Two triaxial sockets bring the measuring leads to a wafer chuck. This bracket holds them beside the chuck and earths their shells. Origin: chuck's axis, top of the metal plate that carries the bracket; x right, y back, z up.

- Carrier plate: 100 mm across, earthed, with M3 threads at x -37 and -28, y 20. A spacer, 13 mm across, stands on it at x -41, y 0.
- Sockets: M7 x 0.5, thread 8 mm long, nut 2.5 mm. They face forward at x -122, y 32, z 19 and 40.
- Plugs are pushed in and pulled out with up to 20 N; the sockets may give 0.3 mm.
- Ceramic, 95 mm in radius, begins at z 34. Above it, from z 46, is a plate at up to 500 V; stay 10 mm away from that.
- Two more earth leads end here on M3 lugs.
- 60 a year.

The sockets sit outside the chuck, but the only earthed seat is under it. So a flat arm runs out below the ceramic, and a tab turns up beyond the rim. Both are one piece of stainless steel 304, 3 mm thick, cut by laser and bent once. Bare stainless steel earths the sockets' shells by contact, where a painted or anodised bracket would need scraping.

The arm is 20 mm wide and starts at y 8, 1.5 mm clear of the spacer. The tab is 28 mm wide and 51 mm high; its nearest corner is 113 mm from the axis, about 18 mm from the live plate.

A plug in the upper socket twists the arm with 20 N x 38.5 mm = 770 N mm. That makes 770 / (20 x 3² / 3) = 13 MPa, and over the free 62 mm, with the tab's own bending, the socket gives about 0.2 mm.

The socket holes are 7.2 mm. Two M3 threads in the arm take the earth lugs; 3 mm of sheet gives them six turns.

CAD program (CadQuery, mm):

```python
"""Socket bracket."""

import cadquery as cq

TAB_X, TAB_Y, TAB_H, TAB_SOCKETS_Z, TAB_SCREWS = (-136, -108), 32, 51, (19, 40), [(-37, 20), (-28, 20)]
TAB_ARM_X, TAB_ARM_Y, TAB_T, TAB_HOLE, TAB_LUGS = (TAB_X[0], -23), (8, 28), 3, 7.2, [(-124, 22), (-108, 13.5)]
TAB_SOCKETS = [(sum(TAB_X) / 2, z) for z in TAB_SOCKETS_Z]
TAB_SCREW_HOLE, TAB_LUG_HOLE = 3.4, 3

t, arm = TAB_T, TAB_ARM_Y

# Flat arm
plate = (
    cq.Workplane("XY", origin=(TAB_ARM_X[0], arm[0], 0))
    .rect(TAB_ARM_X[1] - TAB_ARM_X[0], arm[1] - arm[0], centered=False)
    .extrude(t)
)

# Upright tab with its rounded bend
tab = (
    cq.Workplane("YZ", origin=(TAB_X[0], 0, 0))
    .moveTo(arm[1], 0)
    .lineTo(TAB_Y - t, 0)
    .tangentArcPoint((TAB_Y + t, 2 * t), relative=False)
    .lineTo(TAB_Y + t, TAB_H)
    .lineTo(TAB_Y, TAB_H)
    .lineTo(TAB_Y, 2 * t)
    .tangentArcPoint((TAB_Y - t, t), relative=False)
    .lineTo(arm[1], t)
    .close()
    .extrude(TAB_X[1] - TAB_X[0])
)

screws = cq.Workplane("XY").pushPoints(TAB_SCREWS).circle(TAB_SCREW_HOLE / 2).extrude(t)
lugs = cq.Workplane("XY").pushPoints(TAB_LUGS).circle(TAB_LUG_HOLE / 2).extrude(t)
sockets = (
    cq.Workplane("XZ", origin=(0, TAB_Y, 0))
    .pushPoints(TAB_SOCKETS)
    .circle(TAB_HOLE / 2)
    .extrude(-t)
)

result = plate.union(tab).cut(screws).cut(lugs).cut(sockets)
```
